Design the floor of a breaker bay, 1168 mm wide and 1600 mm deep, through which power cables of 4000 A a phase rise at the rear. x runs from the left side, y from the front face.

- Corner posts, 40 wide and 60 deep, stand on it, as do two 50 mm angles at x 144 to 194 and 1062 to 1112, y 1304 to 1354.
- The base below is tapped M8 at y 20, at seven points 152.4 mm apart about the middle, and at y 1580, x 127 and 1041.
- Cables of all three phases pass a loose aluminium plate, 820 x 260 mm, centred at x 640, y 1400. Its four M6 screws stand 796 x 236 mm apart.
- A cover strip in front is held by M6 at x 52 and 87, 23 mm above the floor's underside.
- Forks lift the base by openings 308 mm wide under the front and rear edges, with up to 10 kN each. The floor must stiffen those edges.
- 120 a year.

Steel that rings a single phase is heated by its field. So all three phases share one opening, 772 x 212 mm, with no bridge of steel between them. The aluminium plate overlaps its rim by 24 mm all round, which leaves room for four M6 threads.

The floor is 3 mm S235, laser cut and folded. Front and rear edges are turned up 50 mm, since the rails below are weak over their fork openings: upright, the strip has a section modulus of 3 x 50² / 6 = 1250 mm³, against 75 mm³ if left flat. That still falls short: a fork's 10 kN in the middle of 308 mm gives 10,000 x 308 / 4 = 770,000 Nmm, or 616 MPa in the strip, 2.6 times the 235 MPa of S235, and the floor and rail beside it don't make that up. So a flat S235 bar, 40 mm high, 20 mm thick and 1082 mm long, is welded on behind each sill, 30 mm in from the edge to clear the M8 heads; its 20 x 40² / 6 = 5333 mm³ bring the stress down to 144 MPa. The stitch welds run along the side away from the sill, where a torch has room; at the rear, 20 mm are left there to the aluminium plate. The front sill also takes the two M6 threads of the cover strip, with three turns each.

The sills stop 3 mm short of the posts, and relief cuts leave the corners flat under them. Nine holes of 9 mm pass the M8 screws to the base.

Posts and angles are welded on, and the whole frame is then powder coated.

CAD program (FreeCAD, mm):

```python
"""Bay floor. Its front edge lies at y = 40 and its underside at z = 0, so each y is 40 more than in the brief."""

import FreeCAD as App
import Part
from FreeCAD import Vector

BEND_R = 3  # inside; one thickness in thicker sheet
FRAME_T = 3
CLEAR = {4: 4.5, 5: 5.5, 6: 6.6, 8: 9, 10: 11, 16: 17.5}  # clearance holes by thread
BREAKER_W = 1168
FRAME_FRONT = 40
FRAME_D = 1600
FRAME_REAR = FRAME_FRONT + FRAME_D
BASE_H = 127
FLOOR_BOLT_Y, FLOOR_BOLT_PITCH, FLOOR_BOLT_INSET = 20, 152.4, 127
POST_W = 40
SILL_H = 50
SILL_BAR_W, SILL_BAR_H, SILL_BAR_INSET = 20, 40, 30  # inset from the floor's edge, clear of the M8 heads
GLAND_W, GLAND_D, GLAND_Y, GLAND_LAP = 820, 260, 1440, 24
FILLER_SCREW_XS, FILLER_SCREW_ZS = (52, 87), (150, 2247)
BREAKER_X = 640


def holes(d, at):
    return [Part.makeCylinder(d / 2, FRAME_T, Vector(x, y, 0)) for x, y in at]


def trough(width, inset, r):
    """A block between the posts, rounded along its front and rear bottom edges."""
    relief = FRAME_T
    length = width - 2 * (POST_W + relief)
    block = Part.makeBox(length, FRAME_D - 2 * inset, SILL_H, Vector(POST_W + relief, FRAME_FRONT + inset, inset))
    edges = [e for e in block.Edges if abs(e.CenterOfMass.z - inset) < 1e-6 and abs(e.Length - length) < 1e-6]
    return block.makeFillet(r, edges)


def sill_bars(width):
    """Flat bars welded on behind the sills, to bear the forks' load over their openings."""
    x = POST_W + FRAME_T
    ys = (FRAME_FRONT + SILL_BAR_INSET, FRAME_REAR - SILL_BAR_INSET - SILL_BAR_W)
    return [Part.makeBox(width - 2 * x, SILL_BAR_W, SILL_BAR_H, Vector(x, y, FRAME_T)) for y in ys]


def floor_pan(width):
    """The floor of a bay, with a sill folded up between the posts at front and rear, and a bar behind each sill."""
    folded = trough(width, 0, BEND_R + FRAME_T).cut(trough(width, FRAME_T, BEND_R))
    plate = Part.makeBox(width, FRAME_D - 6 * FRAME_T, FRAME_T, Vector(0, FRAME_FRONT + 3 * FRAME_T, 0))
    ends = [Part.makeBox(POST_W, FRAME_D, FRAME_T, Vector(x, FRAME_FRONT, 0)) for x in (0, width - POST_W)]
    pan = plate.multiFuse([folded] + ends + sill_bars(width)).removeSplitter()
    return pan.cut(holes(CLEAR[8], floor_bolts(width)))


def floor_bolts(width):
    front = [(width / 2 + k * FLOOR_BOLT_PITCH, FRAME_FRONT + FLOOR_BOLT_Y) for k in range(-3, 4)]
    rear = [(x, FRAME_REAR - FLOOR_BOLT_Y) for x in (FLOOR_BOLT_INSET, width - FLOOR_BOLT_INSET)]
    return front + rear


def gland_screws(x, y):
    dx, dy = (GLAND_W - GLAND_LAP) / 2, (GLAND_D - GLAND_LAP) / 2
    return [(x + i * dx, y + j * dy) for i in (-1, 1) for j in (-1, 1)]


def gland_window(x, y, r):
    w, d = GLAND_W - 2 * GLAND_LAP, GLAND_D - 2 * GLAND_LAP
    block = Part.makeBox(w, d, FRAME_T, Vector(x - w / 2, y - d / 2, 0))
    return block.makeFillet(r, [e for e in block.Edges if abs(e.Length - FRAME_T) < 1e-6])


floor = floor_pan(BREAKER_W)
floor = floor.cut(gland_window(BREAKER_X, GLAND_Y, 8))
floor = floor.cut(holes(6, gland_screws(BREAKER_X, GLAND_Y)))
floor = floor.cut([
    Part.makeCylinder(6 / 2, FRAME_T, Vector(x, FRAME_FRONT, FILLER_SCREW_ZS[0] - BASE_H), Vector(0, 1, 0))
    for x in FILLER_SCREW_XS
])

result = floor
Part.show(result)
```
